We need a guide for the regulator's hollow cone, a 65.9 mm stainless sleeve that slides 15 mm up and down. Heights are from the floor of the diaphragm chamber.

The body offers an 82 mm bore, 13 deep, and four M4 tapped holes on 92 mm in the floor. The cone's 72 mm head must land on the guide at +4, which ends its stroke. With the zone shut, the diaphragm presses it there with up to 4 kN. A cup with a 105 mm inside comes down round the guide, almost to the floor; the cup's roof stops at +11.4.

Seal both the cone and the body's bore: the difference is 350 kPa, in water at -5 to 105 °C. Drag on the cone upsets the regulation, so keep it low. 1,500 a year.

Brass runs well against the stainless sleeve, and tube stock saves boring out a solid. Spigot, bore and both seal grooves are turned in one chucking, so they share an axis.

The bore is 66 mm and 24 long in all, 20 of it below the floor. For low drag the inner groove takes a PTFE slipper backed by an O-ring. The outer groove takes a plain O-ring, since nothing moves there. The grooves lie at -14 and -6.5; at one height they would leave only 3.25 mm of brass between them.

The flange is 4 mm thick, which puts its top at the landing height. At 102 mm across it clears the cup by 1.5 mm all round. The head lands on a ring from 68 to 72 mm, 440 mm², so 4 kN presses with 9 MPa.

The part in FreeCAD (millimetres):

```python
"""Cone guide."""

import FreeCAD as App
import Part
from FreeCAD import Vector

PLAY = 0.1  # off the shaft of a sliding or sealed fit
SQUEEZED = 2
GROOVE_W = 3.3
LIGHT_SQUEEZED = 1.75
LIGHT_GROOVE_W = 2.7
SLIPPER_T = 1
GUIDE_BOSS_Z = 33
GUIDE_D = 82
CHAMBER_Z = 46
GUIDE_SCREWS = 4
GUIDE_PCD = 92
GUIDE_HOLE = 4.5
FLANGE_H = 4
CONE_D = 66
GUIDE_FLANGE_D = 102
GUIDE_H = 20
CONE_SEAL_AT = -14
GUIDE_SEAL_AT = (GUIDE_BOSS_Z - CHAMBER_Z) / 2


def groove(inner, outer, z, width):
    ring = Part.makeCylinder(outer / 2, width, Vector(0, 0, z))
    return ring.cut(Part.makeCylinder(inner / 2, width, Vector(0, 0, z)))


def seal_groove(bore, z):
    return groove(bore - 2 * SQUEEZED, bore + 1, z - GROOVE_W / 2, GROOVE_W)


def light_groove(d, z, slipper=0):
    """For a seal that moves on the diameter d, inside the bore."""
    return groove(d - 1, d + 2 * (LIGHT_SQUEEZED + slipper), z - LIGHT_GROOVE_W / 2, LIGHT_GROOVE_W)


bore_r = CONE_D / 2
body_r = (GUIDE_D - PLAY) / 2
flange_r = GUIDE_FLANGE_D / 2

# Half section with its chamfers, from the foot of the bore upwards
section = [
    (bore_r + 0.5, -GUIDE_H),
    (bore_r, -GUIDE_H + 0.5),
    (bore_r, FLANGE_H - 1),
    (bore_r + 1, FLANGE_H),
    (flange_r - 0.5, FLANGE_H),
    (flange_r, FLANGE_H - 0.5),
    (flange_r, 0),
    (body_r, 0),
    (body_r, -GUIDE_H + 1),
    (body_r - 1, -GUIDE_H),
]
points = [Vector(r, 0, z) for r, z in section]
profile = Part.Face(Part.makePolygon(points + points[:1]))
guide = profile.revolve(Vector(0, 0, 0), Vector(0, 0, 1), 360)

guide = guide.cut(seal_groove(GUIDE_D, GUIDE_SEAL_AT))
guide = guide.cut(light_groove(CONE_D, CONE_SEAL_AT, slipper=SLIPPER_T))

for i in range(GUIDE_SCREWS):
    hole = Part.makeCylinder(GUIDE_HOLE / 2, FLANGE_H + 2, Vector(GUIDE_PCD / 2, 0, -1))
    hole.rotate(Vector(0, 0, 0), Vector(0, 0, 1), 45 + i * 360 / GUIDE_SCREWS)
    guide = guide.cut(hole)

result = guide
Part.show(result)
```
